A body pressing is lowered onto a rest and may come down 8 mm to one side. Your part catches it, brings it within 1.5 mm of its place, and carries the switch that reports it.

Datum: the middle of the seat under the rest's shims, x outward, y up. The 2 mm sheet's middle ends at y = 31, with its edges at x = -41 and x = 34. The shim pack fills y = 0 to 5. Behind your part is an upright steel blade with M6 threads at (0, -32) and (0, -62). The switch is 18 mm wide and hangs on two M5 screws at y = -28 and y = -50, at any x under the sheet that clears the M6 heads.

The pressing weighs up to 15 kg. Spatter falls here. Four a year.

One flat plate can do both jobs: a fork with the sheet between its prongs. I cut it by laser from 10 mm S235, which stands up to knocks and spatter.

The inner edges stand at x = -42.5 and 35.5, each 1.5 mm off the sheet. They are upright to about y = 33, just above the seated sheet. From there they slope out 14 mm over 20 mm of height, so a sheet 8 mm off lands on a slope and slides in. Each prong is 20 mm wide.

The fork's floor lies at y = -4, which leaves the shim pack uncovered. Below, the plate narrows to a 40 mm foot with two 6.6 mm holes for the M6 screws.

The switch's M5 threads are at x = -18. Its body then ends at x = -9, 4 mm from the M6 heads.

CAD program (build123d, mm):

```python
"""Guide fork."""

from collections import namedtuple
from build123d import *

PLATE = 20                                              # thickness of a plate, unless another is given
CLEARANCE = {5: 5.5, 6: 6.6, 8: 9, 10: 11, 12: 13.5, 16: 17.5}
SMALL_SCREW = 6                                         # thread of the screws that hold the fork
SHEET = 2
SHIM = 5
BLOCK_HIGH = 25
SEAT = SHEET / 2 + BLOCK_HIGH + SHIM
GUIDE_THICK, GUIDE_WIDE, GUIDE_LEAD, GUIDE_GAP = 10, 20, (14, 20), 1.5
GUIDE_SCREWS, GUIDE_FOOT, GUIDE_LAND = [(0, -32), (0, -62)], -74, 4
HIGH_LAND = 16                                          # for the wide and the tail fork, which aren't built here
Fork = namedtuple("Fork", "inner outer land sensor")
FORKS = {"Guide fork": Fork(-41, 34, GUIDE_LAND, -18), "Wide fork": Fork(-2, 86, HIGH_LAND, 58), "Tail fork": Fork(-56, 27, HIGH_LAND, None)}
SENSOR_SCREW = 5
SENSOR_SCREWS = [(0, 28), (0, 50)]
Z = Vector(0, 0, 1)


def outline(corners):
    """A face through corners (x, y) or (x, y, radius)."""
    points = [c[:2] for c in corners]
    anticlockwise = sum(a[0] * b[1] - b[0] * a[1] for a, b in zip(points, points[1:] + points[:1])) > 0
    with BuildSketch(mode=Mode.PRIVATE) as sketch:
        Polygon(*(points if anticlockwise else points[::-1]), align=None)
        for x, y, radius in (c for c in corners if len(c) == 3):
            fillet(sketch.vertices().sort_by_distance((x, y, 0))[0], radius)
    return sketch.sketch


def plate(corners, thick=PLATE, mode=Mode.ADD):
    """A plate that lies evenly about z = 0."""
    extrude(outline(corners), amount=thick / 2, dir=Z, both=True, mode=mode)


def through(points, d):
    with Locations(*points):
        Hole(d / 2)


def prong(edge, land, side=1):
    """The top of a guide, from its back over the lead-in to the edge that guides, which is upright as far as land."""
    back, high = GUIDE_LEAD
    return [(edge + side * GUIDE_WIDE, land + high, 2), (edge + side * back, land + high, 2), (edge, land, 5)]


fork = FORKS["Guide fork"]

halves = [[(side * GUIDE_WIDE if abs(edge) < 3 * GUIDE_WIDE else edge - side * GUIDE_WIDE, GUIDE_FOOT, 5), (edge + side * GUIDE_WIDE, -GUIDE_WIDE, 5),
           *prong(edge, SEAT + fork.land, side), (edge, -GUIDE_LAND, 3)] for side, edge in ((1, fork.outer + GUIDE_GAP), (-1, fork.inner - GUIDE_GAP))]
with BuildPart() as part:
    plate(halves[0] + halves[1][::-1], GUIDE_THICK)
    through(GUIDE_SCREWS, CLEARANCE[SMALL_SCREW])
    if fork.sensor:
        through([(fork.sensor, -y) for _, y in SENSOR_SCREWS], SENSOR_SCREW)

result = part.part
```
